A treatment robot's cart has a smoke filter in front and its electrics behind. A wall between them carries the electrics. Positions are y across from the middle and z above the floor plate.

- Welded to the floor plate and to side plates at y = ±114.
- M4 screws from the rear, through 2 mm feet: y −45, z 24.5 and 331.5; y 68, z 37.5, 208.5, 227, 339, 357 and 469; y −42, z 357 and 479; y −36, z 491 and 589.
- An earth screw M4 at 95, 16, on a spot that is masked from the paint.
- A circuit board on four M3 posts: y 49 and 103, z 503 and 583.
- Cables cross at 101, 328 and 33, 288, in grommets for 16 mm holes.
- Other cables pass over the top at z = 626.
- The units weigh 4.7 kg together.
- The front is out of reach once the filter is in.
- 400 a year.

Nobody can hold a nut on the filter's side, so the sheet itself must take the threads. At 4 mm it gives an M4 screw a full diameter of thread. That thickness is ample for 4.7 kg of units and welds well to the side plates.

S235 suits a welded frame that is coated afterwards. Laser cutting places the outline and all the holes in one go, and the threads are then tapped in a jig. There is no bend, because three welded edges already stiffen the sheet.

It is 228 mm wide, to fill the space between the side plates, and 608 mm high. The top edge so stands 19 mm above the highest screw and stays clear of the cables that cross over it. Thirteen holes are M4 and four are M3. The two cable holes are 16 mm for their grommets.

The part in FreeCAD (millimetres):

```python
"""Bulkhead. x is the brief's y; y is the height above the ground, 112 more than the brief's z; +z looks to the rear, and z = 0 is the filter's side."""

import FreeCAD as App
import Part
from FreeCAD import Vector

CHEEK_IN = 114
FLOOR = (690, 650, 12)
FLOOR_AT = 100
BULKHEAD_TOP = 720
BULKHEAD_THICK = 4
EARTH_AT = (95, 128)
UNITS = {"Drive supply": (-45, 290, 127, 295, 41), "Control supply": (68, 235, 80, 159, 30), "Braking resistor": (68, 395, 40, 100, 20), "Arm controller": (-42, 530, 130, 110, 55),
         "Safety unit": (68, 525, 60, 100, 70), "Vision computer": (-36, 652, 140, 86, 60)}
IO_BOARD_AT = (76, 655)
IO_BOARD_HOLES = (54, 80)


def grid(x, y, at=(0, 0)):
    return [(at[0] + i * x / 2, at[1] + k * y / 2) for i, k in ((-1, -1), (1, -1), (1, 1), (-1, 1))]


FLOOR_TOP = FLOOR_AT + FLOOR[2]


def unit_screws(name):
    y, z, wide, high, deep = UNITS[name]
    return [(y, z + side * (high / 2 + 6)) for side in (-1, 1)]


BULKHEAD_THREADS = (([p for name in UNITS for p in unit_screws(name)] + [EARTH_AT], 4), (grid(*IO_BOARD_HOLES, IO_BOARD_AT), 3))
BULKHEAD_WAYS, WAY_HOLE = ((101, 440), (33, 400)), 16


def holes(spots, d):
    return [Part.makeCylinder(d / 2, BULKHEAD_THICK + 2, Vector(x, y, -1)) for x, y in spots]


def bulkhead_blank():
    sheet = Part.makeBox(2 * CHEEK_IN, BULKHEAD_TOP - FLOOR_TOP, BULKHEAD_THICK, Vector(-CHEEK_IN, FLOOR_TOP, 0))
    return sheet.cut(holes(BULKHEAD_WAYS, WAY_HOLE))  # cable ways


plate = bulkhead_blank()
for spots, d in BULKHEAD_THREADS:
    plate = plate.cut(holes(spots, d))

result = plate
Part.show(result)
```
